Inside a grease-filled housing, this worm swings a welding torch to and fro, and must hold it still with the power off. Heights are from the wheel's axis, up toward the motor. The wheel is aluminium bronze, module 1, 25 teeth, cut for a single right-hand worm at 19 mm centres. A 6 x 13 x 5 bearing has its lower face at -14 mm, and a 10 x 22 x 6 bearing at 30.5 mm. The motor's 4 mm shaft, with a flat, comes down from 50 to 38 mm and brings 0.65 N m. The motor's flange surrounds the worm's top with a 12 mm bore that ends at 47.5 mm, and a tapped M3 hole in its side, at 43.5 mm, lets in a set screw and its key. The thrust reaches 610 N either way, and the upper bearing alone may take it. The worm goes in from above, past the mounted wheel, through a 16.5 mm bore. Yearly need: 60.

Holding without power fixes the thread: a single start on a 13 mm pitch diameter has a lead angle of 4.4°, under the friction angle of 5.7° that a friction of 0.1 gives at rest. The worm is turned from 42CrMo4. Its thread is induction-hardened and polished to spare the bronze, and both journals are ground in one holding.

The tip is 15 mm across, so the worm passes the 16.5 mm bore and is screwed in past the wheel, with a chamfer leading the 12 mm of thread. The necks beside the thread are 10 mm, under its 10.5 mm root, so the threading tool runs out freely.

A 12.5 mm collar bears on the upper bearing from below. Above the bearing, an 8 mm groove takes a clip, so thrust both ways stays there. At the groove 610 N gives about 16 MPa. The lower journal has 0.5 mm to slide. The motor's shaft enters a 4 mm reamed bore, and an M3 set screw bears on its flat.

The part in CadQuery (millimetres):

```python
"""Worm. Single start, right hand, module 1."""

import math
import cadquery as cq

LEAD_IN = 0.5
MODULE = 1
WORM_BEARING = (6, 13, 5)
THRUST_BEARING = (10, 22, 6)  # 6900: it takes the worm's thrust both ways, 610 N at the drive's full torque, against 1270 static
WORM_CLIP = (8, 16, 1)
WORM_FLOAT = 0.5
SHAFT_COLLAR_D = 12.5
WORM_D = 13
WORM_L = 12
WORM_BACKLASH = 0.05
WORM_LEAD = math.pi * MODULE
WORM_LOW, WORM_HIGH, WORM_TOP, WORM_NECK_D, WORM_RELIEF, WORM_SCREW_AT = -14, 30.5, 47, 10, 6, 43.5
WORM_CLIP_AT = WORM_HIGH + THRUST_BEARING[2]
STEPPER_SHAFT_D = 4
STEPPER_SHAFT_L = 12


def worm_groove():
    """Half widths of the groove at the root and just outside the tip."""
    root, tip, slope = WORM_D / 2 - 1.25 * MODULE, WORM_D / 2 + MODULE + 0.2, math.tan(math.radians(20))
    return [(r, (WORM_LEAD / 2 + WORM_BACKLASH) / 2 + (r - WORM_D / 2) * slope) for r in (root, tip)]


tip, neck, journal, collar = WORM_D / 2 + MODULE, WORM_NECK_D / 2, THRUST_BEARING[0] / 2, SHAFT_COLLAR_D / 2
foot = WORM_LOW + WORM_BEARING[2] + WORM_FLOAT
(root, narrow), (outside, wide) = worm_groove()

part = (
    cq.Workplane("XZ")
    .polyline([
        (0, WORM_LOW),
        (WORM_BEARING[0] / 2 - LEAD_IN, WORM_LOW),
        (WORM_BEARING[0] / 2, WORM_LOW + LEAD_IN),
        (WORM_BEARING[0] / 2, foot),
        (neck, foot),
        (neck, -WORM_L / 2),
        (tip - 1, -WORM_L / 2),
        (tip, -WORM_L / 2 + 1),
        (tip, WORM_L / 2),
        (neck, WORM_L / 2),
        (neck, WORM_L / 2 + WORM_RELIEF),
        (collar, WORM_L / 2 + WORM_RELIEF),
        (collar, WORM_HIGH),
        (journal, WORM_HIGH),
        (journal, WORM_TOP - LEAD_IN),
        (journal - LEAD_IN, WORM_TOP),
        (0, WORM_TOP),
    ])
    .close()
    .revolve(360, (0, 0, 0), (0, 1, 0))
)

turn = (
    cq.Workplane("XZ")
    .polyline([(root, -narrow), (outside, -wide), (outside, wide), (root, narrow)])
    .close()
    .sweep(cq.Wire.makeHelix(WORM_LEAD, WORM_LEAD, WORM_D / 2), isFrenet=True)
)
for k in range(-3, 3):
    part = part.cut(turn.translate((0, 0, (k - 0.5) * WORM_LEAD)))

clip_groove = (
    cq.Workplane("XY", origin=(0, 0, WORM_CLIP_AT))
    .circle(tip)
    .circle(WORM_CLIP[0] / 2)
    .extrude(WORM_CLIP[2] + 0.05)
)
part = part.cut(clip_groove)

# A fitting hole with its lead-in; it has the drill's room under the reamer.
part = (
    part.faces(">Z").workplane(origin=(0, 0, WORM_TOP))
    .cskHole(STEPPER_SHAFT_D, STEPPER_SHAFT_D + 2 * 0.3, 90, depth=STEPPER_SHAFT_L - 2)
    .faces(">Z").workplane(origin=(0, 0, WORM_TOP))
    .hole(STEPPER_SHAFT_D - 0.2, depth=STEPPER_SHAFT_L - 1)
)

screw = cq.Workplane("YZ", origin=(0, 0, WORM_SCREW_AT)).circle(3 / 2).extrude(journal)
result = part.cut(screw)
```
